- Holds the etched glass mark in a small sighting telescope that looks down at a ground point, and can be shifted sideways until the mark is on the axis.
- Glass: 6 mm across, 1.5 mm thick; its inner face is to be 0.4 mm from the datum.
- Datum: a shoulder in the surrounding tube, where the bore steps from 6.5 mm to 9.4 mm. The part rests on it and slides across it.
- Four M2 set screws in the tube, 90° apart and 2 mm from the shoulder, push on the part and hold it.
- The eyepiece's barrel comes to 4 mm from the shoulder.
- Sideways adjustment: at least 0.5 mm each way. The objective's focal length is 40 mm.
- View: 5 mm clear.
- Sealed inside the tube, -20 to +50 °C. One per instrument, 3,000 a year.

An 8 mm ring in the 9.4 mm bore can move 0.7 mm each way. At 40 mm focal length that swings the line of sight by 1°, so the tube and mirror need no hand fitting.

The ring is turned from brass bar and parted off at 3.4 mm, which leaves 0.6 mm to the eyepiece. A lip 0.4 mm thick with a 5 mm opening puts the glass at its place and frames the view. The bore above it is 6.1 mm, so the glass drops in with 0.05 mm all round and is bonded.

The wall is 0.95 mm thick where the screws press. It stands 1.5 mm higher than the glass, so the screws bear on metal for their full width. The edges are broken by only 0.1 mm, which keeps most of the narrow end face for sliding on the shoulder.

CAD program (CadQuery, mm):

```python
"""Plummet mark cell. The face that rests on the tube's shoulder is at z = 105.6, and z runs toward the eyepiece."""

import cadquery as cq

start, shoulder, end = 105.6, 106, 109
outside = 8
bore, seat = 5, 6.1
edge = 0.1

# Half the section of a turned shape, from (radius, z) corners, with its outer corners chamfered
section = [
    (outside / 2 - edge, start),
    (outside / 2, start + edge),
    (outside / 2, end - edge),
    (outside / 2 - edge, end),
    (seat / 2 + edge, end),
    (seat / 2, end - edge),
    (seat / 2, shoulder),
    (bore / 2 + edge, shoulder),
    (bore / 2, shoulder - edge),
    (bore / 2, start + edge),
    (bore / 2 + edge, start),
]

result = cq.Workplane("XZ").polyline(section).close().revolve(360, (0, 0, 0), (0, 1, 0))
```
